- Purpose: lets a gloved firefighter raise or lower a water cannon when its power is gone.
- Shaft, upright: the end is 12 mm round with a flat that leaves 10 mm, 14 mm long, with an M4 thread in its top face. Datum: the shoulder where this end begins (z 0). Below it the shaft is 15 mm.
- A gear cover beside the shaft rises to z 2, so anything wide must stay above that height.
- Hand torque: 2.5 N m. In normal work a motor spins the wheel at up to 100 rpm, close to people.
- Outdoors, wet, -20 to 60 °C.
- Yearly need: 120.

Gloves need something to push against, and a spinning wheel must not catch them. A star with six rounded lobes does both. It is 118 mm across, so 2.5 N m takes 2.5 / 0.059 = 42 N at the rim. The notches go in to a radius of 46 mm, their corners are rounded by 7 mm and the top edge by 3 mm.

For 120 a year a mould doesn't pay, so the wheel is printed in PA12 powder, which also forms the D-socket without a further step. The socket is 14 mm deep. Hand torque presses its flat with about 27 MPa at the edge, which PA12 bears.

The star begins at z 6, above the cover, on a conical hub that widens from 22 to 32 mm. It is 16 mm thick, with six pockets underneath that leave a 4 mm skin and save powder. The screw's head sits in a recess on top, over a 4 mm web.

The part in build123d (millimetres):

```python
"""Tilt handwheel."""

from build123d import *

CLEAR = {3: 3.4, 4: 4.5, 5: 5.5, 6: 6.6, 8: 9, 10: 11, 12: 13.5, 16: 17.5}
HAND_END_D = 12
HAND_FLAT = 10
HAND_END_L = 14
DOWN = (Align.CENTER, Align.CENTER, Align.MAX)


def bore(places, d, depth):
    with Locations(*places):
        Cylinder(d / 2, depth, align=DOWN, mode=Mode.SUBTRACT)


def half_section(outside, inside=(), edge=0.5):
    """Half the section of a round piece along z. Rows: (diameter, from, to), or with a second diameter for a cone. Square edges are chamfered."""
    def run(rows):
        return [p for d, a, b, *cone in rows for p in ((d / 2, a), ((cone[0] if cone else d) / 2, b))]
    ring = run(outside) + run(inside or [(0, outside[0][1], outside[-1][2])])[::-1]
    ring = [Vector(p) for p, q in zip(ring, ring[1:] + ring[:1]) if p != q]
    points = []
    for a, p, b in zip(ring[-1:] + ring[:-1], ring, ring[1:] + ring[:1]):
        square = (p - a).normalized().cross((b - p).normalized()).Z > 0.999
        if edge and square and p.X > 0 and min((a - p).length, (b - p).length) > 1.9 * edge:
            points += [p + (q - p).normalized() * edge for q in (a, b)]
        else:
            points.append(p)
    with BuildSketch(Plane.XZ) as sketch:
        Polygon(*points, align=None)
    return sketch.sketch


def hand_bore(top):
    """The D-shaped socket of a handwheel, and the hole for its screw."""
    with BuildPart(mode=Mode.PRIVATE) as socket:
        with BuildSketch():
            Circle(HAND_END_D / 2 + 0.15)
            split(bisect_by=Plane.YZ.offset(HAND_FLAT - HAND_END_D / 2 + 0.15), keep=Keep.BOTTOM)
        extrude(amount=HAND_END_L)
    add(socket.part, mode=Mode.SUBTRACT)
    bore([Pos(0, 0, top)], 9, top - HAND_END_L - 4)
    bore([Pos(0, 0, top)], CLEAR[4], top)


with BuildPart() as handwheel:
    with BuildSketch(Plane.XY.offset(6)) as star:
        Circle(59)
        with PolarLocations(68, 6, 20):
            Circle(22, mode=Mode.SUBTRACT)
        fillet(star.vertices(), 7)
    extrude(amount=16)
    fillet(handwheel.edges().group_by(Axis.Z)[-1], 3)
    revolve(half_section([(22, 0, 6, 32)], edge=0), Axis.Z)
    with BuildSketch(Plane.XY.offset(6)):  # hollow underneath
        with PolarLocations(37, 6, 50):
            Circle(11)
    extrude(amount=12, mode=Mode.SUBTRACT)
    hand_bore(22)

result = handwheel.part
```
